The lower plate of our vacuum gripper comes off by hand for cleaning and new pads, and has to seal again each time. It closes against the edge of a rim made of 15 mm thick bars, 1,050 by 1,380 mm outside. Spacers inside stop the plate 3.5 mm short of the rim, all the way round. Your part fills that gap.

Suction in the chamber is up to 0.35 bar. The seal should come away with the plate and not hang loose from the rim. Nothing may stick out past the rim, or into the chamber, where valves stand close by. Dusty hall, glass splinters possible.

Since spacers fix the gap at 3.5 mm, the free thickness decides the squeeze. Five millimetres gives 30%, enough to take up a rim that isn't quite flat after welding, while the hand screws can still close it. Closed-cell EPDM foam needs little force for that, and air can't seep through its cells as it would through open foam.

The width is the rim's own 15 mm, so the foam rests on metal everywhere and stays out of the chamber. I cut it as one frame, 1,050 by 1,380 mm, because butt joints at the corners would be the first places to leak. A laser does this from sheet without a tool; the waste in the middle can be used for smaller seals.

It is glued to the removable plate. The glue also resists the suction, which tries to draw the foam inward.

The part in CadQuery (millimetres):

```python
"""Gasket."""

import cadquery as cq

HEAD_W = 1050
HEAD_L = 1380
RIM_T = 15

GASKET_T = 5


def head_prism(inset=0.0):
    return (
        cq.Workplane("XY")
        .rect(HEAD_W - 2 * inset, HEAD_L - 2 * inset)
        .extrude(GASKET_T)
        .edges("|Z")
        .fillet(3)
    )


result = head_prism().cut(head_prism(RIM_T))
```
